We need the winding for one phase of a 50 Hz choke: 3.07 mH at 44 A, with 51 A continuous. Hot loss at 44 A should stay under 50 W, at low material cost.

Its iron limb has a section of 50 x 81.3 mm and 5.2 mm of gap in all; add 15 % for fringing. It is wound on a former of 56.5 x 92 mm with 5.5 mm corners, between flanges 151.7 mm apart and 97 x 134 mm in size. The next phase is 100 mm away, and air must pass between.

Both ends go to lugs in front, whose mouths lie 79 mm from the axis, one 87 mm above mid-height and one 70 mm below. They point forward and 8° down, with sockets 17 mm deep made to suit the conductor. The upper end passes a 16 x 4.6 mm slot in the flange, 50.5 mm in front of the axis. Volume is 6,000 a year.

The inductance fixes the turns: with 4,065 mm² of iron, 5.2 mm of gap and 15 % of fringing, 3.07 mH takes 52.

Cost points to aluminium. Enamelled flat wire of 12.5 x 2.65 mm has 32.6 mm², so 44 A is 1.35 A/mm². About 17.5 m of it has some 20 milliohm hot, which loses 39 W.

It is wound flatwise, since the former's 5.5 mm corners are twice the wire's thickness. Four layers hold 10.5 turns and the outer one 10. Five layers, an odd number, leave one end at the top and the other at the bottom, as the lugs want. With enamel and paper each layer takes 3 mm, so the coil measures 86.5 x 122 mm and leaves 13.5 mm of air to its neighbour.

The ends are bent out at 6 mm radius and stripped for the sockets. A tape loop ties down the last turn, and varnish bonds the whole.

The part in build123d (millimetres):

```python
"""Coil."""

from math import radians, tan
from build123d import *

WINDOW_H = 180
DRAFT = 0.6
BOBBIN_H = WINDOW_H - 0.5
FORMER_W, FORMER_D, FORMER_R, ROOT_R = 56.5, 92, 5.5, 1  # the tube under the winding
FLANGE_D = 134
FLANGE_T = 2.2
COLLAR_H = 11
FLANGE_Z = BOBBIN_H / 2 - COLLAR_H
ROOM_Z = FLANGE_Z - FLANGE_T - FLANGE_D / 2 * tan(radians(DRAFT))
LAYERS = 5
WIRE_W = 12.5
WIRE_T = 2.65
WIRE_R = 0.8
TURN_PITCH, LAYER_T = 13.5, 3  # a layer is the wire, 0.15 of enamel and 0.13 of aramid paper
BUILD = LAYERS * LAYER_T
GROOVE_W, GROOVE_DEPTH = 2.4, 1.6  # between the rounded edges of two turns
COIL_W, COIL_D, COIL_R = FORMER_W + 2 * BUILD, FORMER_D + 2 * BUILD, FORMER_R + BUILD
LEAD_R = 6
START_Y, START_Z = FORMER_D / 2 + 1.5 * LAYER_T, 88  # the start's fold lies in the step where the second layer ends
FINISH_Z = TURN_PITCH / 2 - ROOM_Z
FLAT_Y, DROOP_L, DROOP = 71, 8, 8
TAPE_T = 0.2
LOOP_W, TAIL_L = 4, 4 * TURN_PITCH  # a loop of tape ties the last turn down; its tail lies under the turns before
SOCKET_L = 17
START = Location((0, -FLAT_Y, START_Z), (90, 0, 0))
FINISH = Location((0, -FLAT_Y, FINISH_Z), (90, 0, -90))
START_LUG = Location(START.position, (90 + DROOP, 0, 0)) * Pos(0, 0, DROOP_L)
FINISH_LUG = Location(FINISH.position, (90 + DROOP, 0, -90)) * Pos(0, 0, DROOP_L)


def one_turn(*corners):
    """A section (depth under the coil's face, height), swept once round the coil from its finish and rising by one pitch."""
    x, y = COIL_W / 2 - COIL_R, COIL_D / 2 - COIL_R
    face = Face(Wire.make_polygon([(-LEAD_R, depth - COIL_D / 2, z - ROOM_Z) for depth, z in corners]))
    at, solids = Vector(-LEAD_R, -y), []
    for to in map(Vector, [(-x, -y), (-x, y), (x, y), (x, -y), (-LEAD_R, -y)]):
        if solids:
            corner = Axis(at, (0, 0, -1))
            solids.append(Solid.revolve(face, 90, corner))
            face = face.rotate(corner, 90)
        step = to - at + Vector(0, 0, (to - at).length * TURN_PITCH / (4 * x + 4 * y))
        solids.append(Solid.extrude(face, step))
        face, at = face.translate(step), to
    return solids


def section(w, h, r):
    with BuildSketch() as outline:
        RectangleRounded(w, h, min(r, h / 2 - 0.01))
    return outline.sketch


def wire_section(grow=0):
    return section(WIRE_W + 2 * grow, WIRE_T + 2 * grow, WIRE_R + grow)


def start_lead(grow=0):
    """The first turn's end: up through the flange, then forward."""
    with BuildPart() as lead:
        with BuildLine():
            FilletPolyline(START.position, (0, -START_Y, START_Z), (0, -START_Y, ROOM_Z), radius=LEAD_R)
        sweep(START * wire_section(grow))
    return lead.part


def finish_lead(grow=0):
    """The last turn's end, bent forward."""
    y = WIRE_T / 2 - COIL_D / 2
    with BuildPart() as lead:
        with BuildLine():
            straight = Line(FINISH.position, (0, y - LEAD_R, FINISH_Z))
            bend = TangentArc(straight @ 1, (-LEAD_R, y, FINISH_Z), tangent=straight % 1)
            Line(bend @ 1, (-LEAD_R - LOOP_W, y, FINISH_Z))
        sweep(FINISH * wire_section(grow))
    return lead.part


def tape_tail():
    with BuildPart() as tail:
        with Locations((-LEAD_R, WIRE_T - COIL_D / 2, FINISH_Z)):
            Box(LOOP_W, TAPE_T, TAIL_L, align=(Align.MAX, Align.MIN, Align.MIN))
    return tail.part


groove = one_turn((GROOVE_DEPTH, 0), (-GROOVE_DEPTH, GROOVE_W), (-GROOVE_DEPTH, -GROOVE_W))
with BuildPart() as coil:  # the five layers as one body
    with BuildSketch():
        RectangleRounded(COIL_W, COIL_D, COIL_R)
        RectangleRounded(FORMER_W, FORMER_D, FORMER_R, mode=Mode.SUBTRACT)
    extrude(amount=ROOM_Z, both=True)
    chamfer([edge for end in coil.faces().filter_by(Plane.XY) for edge in end.inner_wires()[0].edges()], ROOT_R)
    add(one_turn((BUILD + 1, 0), (-1, 0), (-1, -2 * TURN_PITCH), (BUILD + 1, -2 * TURN_PITCH)), mode=Mode.SUBTRACT)  # under the last turn
    with Locations([(0, 0, k * TURN_PITCH) for k in range(1, int(2 * ROOM_Z / TURN_PITCH) + 1)]):
        add(groove, mode=Mode.SUBTRACT)
    with Locations((-LEAD_R, -COIL_D / 2, FINISH_Z)):  # room for the tape's loop
        Box(LOOP_W, 2 * (WIRE_T + TAPE_T), TURN_PITCH, align=(Align.MAX, Align.CENTER, Align.CENTER), mode=Mode.SUBTRACT)
    add(tape_tail(), mode=Mode.SUBTRACT)
    add([start_lead(), finish_lead()])
    for end, mouth in ((START, START_LUG), (FINISH, FINISH_LUG)):
        loft([end * wire_section(), mouth * wire_section()])
        extrude(mouth * wire_section(), amount=SOCKET_L)

result = coil.part
```
